A robot vacuum's wheel arm swings 25° on this pin. Measured from the face where the pin enters, it passes a 2.4 mm lug, a 2.4 mm gap, a 4 mm lug, the arm's knuckle from 8.9 to 31.9 mm, and a last lug from 32 to 39 mm. The lugs are bored 4.06 mm and the knuckle 4.00 mm, all in plastic.

A hand on the robot briefly loads the pin with 580 N across its axis, shared by the two lugs beside the knuckle. There is hardly any load along it.

It can be reached only from the entry side, where the arm's motor lies near by. It must stay in through years of swinging, yet come out undamaged for repair. The air is dusty and sometimes damp. We need 400,000 a year.

A plain shank of 3.96 mm leaves 0.04 mm in the knuckle and 0.1 mm in the lugs, so it slides in by hand. Bending reaches 290 × 3.6 / 6.1 = 171 MPa at the knuckle's end and more inside it; a test must settle that.

Since only one side can be reached, both ends of the retention sit there. A 6.4 mm head rests on the first lug, and an E-clip goes into a groove 2.5 mm under the head, in the gap behind that lug. The 3.2 mm groove stays clear of the two lugs that carry the load. With the clip off, the head is the grip for drawing the pin.

Head and pointed tip are formed in one blow from C10C wire, and the groove is rolled, so nothing is cut. Zinc plating keeps rust out of the plastic bores. The 39 mm length ends flush with the last lug.

The part in FreeCAD (millimetres):

```python
"""Hinge pin."""

import FreeCAD as App
import Part
from FreeCAD import Vector

CLIP_GROOVE = 3.2
CLIP_T = 0.6
HINGE_BORE = 4
HINGE_PLAY = 0.04
HINGE_D = HINGE_BORE - HINGE_PLAY
CLIP_LUG_W = 2.4
HINGE_HEAD, HINGE_PIN_L, HINGE_GROOVE_Z = (6.4, 1.5), 39, CLIP_LUG_W + 0.1  # with its clip off, the pin is drawn out by its head

head_r, head_h, r = HINGE_HEAD[0] / 2, HINGE_HEAD[1], HINGE_D / 2

head = Part.makeCylinder(head_r, head_h, Vector(0, 0, -head_h))
shank = Part.makeCylinder(r, HINGE_PIN_L - 0.8)
tip = Part.makeCone(r, r - 0.5, 0.8, Vector(0, 0, HINGE_PIN_L - 0.8))
pin = head.fuse([shank, tip]).removeSplitter()

# the head's outer rim, then the corner between head and shank
rim = [e for e in pin.Edges if abs(e.CenterOfMass.z + head_h) < 1e-4]
pin = pin.makeFillet(0.4, rim)
neck = [e for e in pin.Edges if abs(e.CenterOfMass.z) < 1e-4 and abs(e.Curve.Radius - r) < 1e-4]
pin = pin.makeFillet(0.2, neck)

groove_at = Vector(0, 0, HINGE_GROOVE_Z)
groove = Part.makeCylinder(head_r, CLIP_T + 0.1, groove_at).cut(
    Part.makeCylinder(CLIP_GROOVE / 2, CLIP_T + 0.1, groove_at)
)
pin = pin.cut(groove)

result = pin
Part.show(result)
```
